Five cords close the digits of a child's prosthetic hand, and a parent sets each with a screwdriver. This block guides the five setting pins on the forearm piece. Its datum is the middle of its front edge, on the seat.

The pins are 4.8 mm square, with their long edges chamfered by 0.8 mm, and 21.5 mm long, side by side at 6 mm pitch. In the middle setting they stand 4.2 mm out in front; each needs at least 5 mm of travel both ways. A screw of 2.8 mm, with a 5.2 mm head and 19 mm shank, enters each from behind and draws it back. Cutting its thread twists the pin with up to 0.3 N m. A cord pulls with up to 120 N, two together with 130 N.

The seat has a dovetail groove: 14.7 mm wide between its lips, 16.8 mm at its floor, depth 2.8 mm from the tops of its rails, which lie 0.2 mm below the datum, lips upright for the first 0.6 mm, flanks 25° below them, closed 5.5 mm behind the datum and open to the rear. A cap locks it at 25.2 mm. Splashes. 40 a year.

The pins must slide but not turn, so each has its own closed channel of 5.1 × 5.2 mm. At 6 mm pitch that leaves webs of 0.9 mm, which tie the 1 mm roof to the floor and stop them spreading under the screw's twist.

The block is 30.9 mm wide, 25 mm long and 7.2 mm high. Its rear wall is 2.4 mm thick with 3.2 mm holes, and the screw heads bear on it: 120 N on 13 mm² is about 9 MPa. From the middle setting a pin can go back 5.3 mm before it meets this wall. Forward it has 5.7 mm, with two diameters of thread still engaged.

Underneath, a dovetail tongue with 0.3 mm of play starts 5.6 mm behind the front. It bears on the groove's closed end, so the cords' pull never reaches the cap.

I print it solid in PLA, standing on its rear wall. The channels are then upright and need no support.

The model, in build123d:

```python
"""Tensioner block. Its origin is on the seat, under the middle of its open front."""

import math
from build123d import *

LEAD = 0.3  # half the chamfer on the tongue's lower front edge
END_PLAY = 0.1
DOVETAIL_PLAY, DOVETAIL_LIP = 0.3, 0.8  # the groove's lips are blunt down to this depth
DOVETAIL_W, DOVETAIL_H, DOVETAIL_ANGLE, DOVETAIL_FROM, SLIDE_PLAY = 14, 3, 25, 5.5, 0.2
BLOCK_L, BLOCK_WALL, BLOCK_REAR, BLOCK_EDGE = 25, 1, 2.4, 1
BLOCK_WEB = 0.9  # the upright walls beside each channel, two beads thick
TENSION_PITCH = 6
TENSION_H = 4.8
TENSION_EDGE = 0.8
TENSION_X = [(k - 2) * TENSION_PITCH for k in range(5)]
BLOCK_W = 5 * TENSION_PITCH + BLOCK_WEB
BLOCK_H = TENSION_H + 2 * SLIDE_PLAY + 2 * BLOCK_WALL
SCREW_HOLE = 3.2
CENTRED, LOW = Align.CENTER, Align.MIN


def tan(degrees):
    return math.tan(math.radians(degrees))


def across(y):
    """Sketch plane across the arm at y: x to the right, height up, facing the fingers."""
    return Plane.XZ.offset(-y)


def rod(a, b, d, mode):
    """A round bar or bore from a to b."""
    way = Vector(b) - Vector(a)
    with Locations(Plane(origin=a, z_dir=way)):
        Cylinder(d / 2, way.length, align=(CENTRED, CENTRED, LOW), mode=mode)


def dovetail(play, top):
    """Section of the dovetail under the seat's face; with a top, that of its groove, which is open up to there."""
    neck, low = DOVETAIL_W / 2 - play, play - DOVETAIL_H
    foot = neck - low * tan(DOVETAIL_ANGLE)
    lip = neck + DOVETAIL_LIP * tan(DOVETAIL_ANGLE)
    points = [(foot, low), *([(lip, -DOVETAIL_LIP), (lip, top)] if top else [(neck, 0)])]
    return [*points, *[(-x, z) for x, z in points[::-1]]]


room_w, room_h = TENSION_PITCH - BLOCK_WEB, BLOCK_H - 2 * BLOCK_WALL
with BuildPart() as block:
    Box(BLOCK_W, BLOCK_L, BLOCK_H, align=(CENTRED, LOW, LOW))
    chamfer(block.edges().filter_by(Axis.Y).group_by(Axis.Z)[0], BLOCK_EDGE)
    fillet(block.edges().filter_by(Axis.Y).group_by(Axis.Z)[-1], BLOCK_EDGE)
    with BuildSketch(across(DOVETAIL_FROM + END_PLAY)):
        Polygon(*dovetail(DOVETAIL_PLAY, 0), align=None)
    extrude(amount=DOVETAIL_FROM + END_PLAY - BLOCK_L)
    chamfer(block.edges().filter_by(Axis.X).group_by(Axis.Z)[0].sort_by(Axis.Y)[0], 2 * LEAD)
    # five closed channels: their webs tie the roof to the floor, and keep each pin from turning with its screw
    with BuildSketch(Plane.XZ):
        with Locations([(x, BLOCK_H / 2) for x in TENSION_X]):
            w, h, c = room_w / 2, room_h / 2, TENSION_EDGE + 0.1
            Polygon((w, h - c), (w - c, h), (c - w, h), (-w, h - c), (-w, c - h), (c - w, -h), (w - c, -h), (w, c - h), align=None)
    extrude(amount=BLOCK_REAR - BLOCK_L, mode=Mode.SUBTRACT)
    for x in TENSION_X:
        rod((x, 0, BLOCK_H / 2), (x, BLOCK_L, BLOCK_H / 2), SCREW_HOLE, Mode.SUBTRACT)

result = block.part
```
